The lower pan of a transformer's oil tank needs a stiffener along the top inside edge of each end wall, which is 6 mm thick, where the cooling panel above pushes outward with about 16 N/mm in the 0.35 bar pressure test (0.035 N/mm² over half of the panel's 900 mm height). Measured from the middle of the wall's inner face, flat bars of 40 x 10 mm run along the pan's two long sides, with their inner edges 249 mm to either side, and can take the stiffener's end forces. Two core clamps are lowered past it at assembly and repair, 103 to 166 mm to either side of the middle, and their ends come within 24 mm of the wall; the part lies in mineral oil at up to 105 °C, and 800 are needed a year.

The stiffener has to carry 16 N/mm over 498 mm, yet leave the clamps a way past. A bar as wide as the 40 mm side bars would block them, since they come within 24 mm of the wall. I make the middle 16 mm wide, which leaves 8 mm.

So narrow a bar is weak over the full length. Each end therefore widens to 86 mm in a haunch that starts 164 mm from the middle, at the clamps' outer edges. The narrow span is then 328 mm instead of 498, and bending goes with length squared: (328/498)² = 0.43, less than half. The bar alone would still yield: held at the haunches, it bends there with 16 x 328² / 12 = 143,000 N mm, which on its 10 x 16² / 6 = 427 mm³ makes 336 N/mm², over the steel's 235. But it is welded to the 6 mm end wall. Together with a strip of that wall 60 mm high it has about 1150 mm³, and the stress falls to about 125 N/mm². A 35 mm radius leads into each haunch without a notch, and its tip is 6 mm blunt so that the weld doesn't burn it away.

It is lasered from 10 mm S235 plate, which welds to the pan and lies flush with the side bars. The haunches come in the same cut, where a straight bar would need separate corner plates.

CAD program (OpenSCAD, mm):

```openscad
// End stiffener. Narrow where the yoke clamps pass it, and haunched onto the long stiffeners.

$fn = 96;

TANK_W = 590;
PAN_T = 6;
// flat bars round the inside of the pan's lip
LONG_STIFFENER_W = 40;
END_STIFFENER_W = 16;
STIFFENER_T = 10;
END_STIFFENER_L = TANK_W - 2 * (PAN_T + LONG_STIFFENER_W);
HAUNCH = 70;
FRAME_TOE = 6;

half = END_STIFFENER_L / 2;
waist = -END_STIFFENER_W;
end = [
    [0, half],
    [waist - HAUNCH, half],
    [waist - HAUNCH, half - FRAME_TOE],
    [waist, half - HAUNCH],
];

// Rounds the inner corners only.
module fillet_inner(r) {
    offset(r = -r) offset(delta = r) children();
}

linear_extrude(STIFFENER_T)
    fillet_inner(HAUNCH / 2)
        polygon(concat(end, [for (i = [len(end) - 1 : -1 : 0]) [end[i][0], -end[i][1]]]));
```
